- The floor through which granules leave a drone's hopper; a turning gate below it opens and shuts the way.
- Datum: the gate's upright axis.
- Housing below: a drum 112 mm across, and beside it a gear box that reaches x = -98 mm, between y = -32 and 43 mm. The gears are open at the top, and the box's loose lid must be held down.
- Gate: two opposite windows, each 80° wide between radii of 13 and 38 mm. Shut, they are centred at 0 and 180°, on the x axis. It turns by 90°.
- Hopper above: an 84 mm outlet. Three M4 screws rise into it at a radius of 47.5 mm, at 0, 120 and 240°.
- Two 2.9 mm screws enter the box at (-93.7, -28.4) and (-76, 39.4) mm.
- An 8 mm shaft passes through the middle. Its stirrer sweeps 5 mm above.
- Granules weigh on it with 24 N, or about 95 N in a hard landing.
- Abrasive, corrosive fertiliser; 2,000 a year.

Granules are dragged across this surface all day, so it should be hard and rustproof. I choose stainless 304, 1.5 mm thick. It stays thin, so granules have little edge to jam against, and the housing supports it on the drum's rim, which is open for about 70° toward the gears, and on a 21 mm hub under the middle.

The two openings have the gate's own size, 80° between radii of 13 and 38 mm, but lie a quarter turn from the gate's windows when it is shut. Their corners are rounded to 2 mm.

The outline is the drum's circle joined to the gear box's rim. One flat piece thus makes the floor, covers the gears and holds the box's lid down, with no second cover.

Holes of 4.5 mm pass the three M4 screws, and holes of 3.4 mm the two small ones. The middle hole is 9 mm, half a millimetre clear of the shaft all round.

A laser cuts everything in one pass from sheet. Tumbling takes off the burrs, which would scrape the gate, and passivating follows.

The model, in CadQuery:

```python
"""Outlet plate. Also covers the gears, and holds the box's lid down"""

import math
import cadquery as cq

OUTLET_D = 112
PLATE_T = 1.5
OUTLET_R, OUTLET_ANGLES = 47.5, (0, 120, 240)  # three screws hold the spreader to the hopper
BOX_SCREWS = [(-93.7, -28.4), (-76, 39.4)]
BOX_RIM = [(-43.4, 0), (-43.9, -23), (-46, -28), (-50, -32), (-97.3, -32), (-98, 0), (-97.5, 23), (-77.5, 43), (-44.3, 43)]
GATE_WINDOW = (13, 38, 80)


def sin(a):
    return math.sin(math.radians(a))


def cos(a):
    return math.cos(math.radians(a))


def outlet_screws():
    return [(OUTLET_R * cos(a), OUTLET_R * sin(a)) for a in OUTLET_ANGLES]


def window(middle):
    inner, outer, span = GATE_WINDOW
    corners = [(3 * outer * cos(middle + a), 3 * outer * sin(middle + a)) for a in (-span / 2, span / 2)]
    sector = cq.Workplane("XY").polyline([(0, 0), *corners]).close().extrude(PLATE_T)
    return cq.Workplane("XY").circle(outer).circle(inner).extrude(PLATE_T).intersect(sector).edges("|Z").fillet(2)


plate = cq.Workplane("XY").circle(OUTLET_D / 2).extrude(PLATE_T)
plate = plate.union(cq.Workplane("XY").polyline(BOX_RIM).close().extrude(PLATE_T))
plate = plate.cut(window(90)).cut(window(270))
for places, d in ((outlet_screws(), 4.5), (BOX_SCREWS, 3.4), ([(0, 0)], 9)):
    plate = plate.cut(cq.Workplane("XY").pushPoints(places).circle(d / 2).extrude(PLATE_T))

result = plate
```
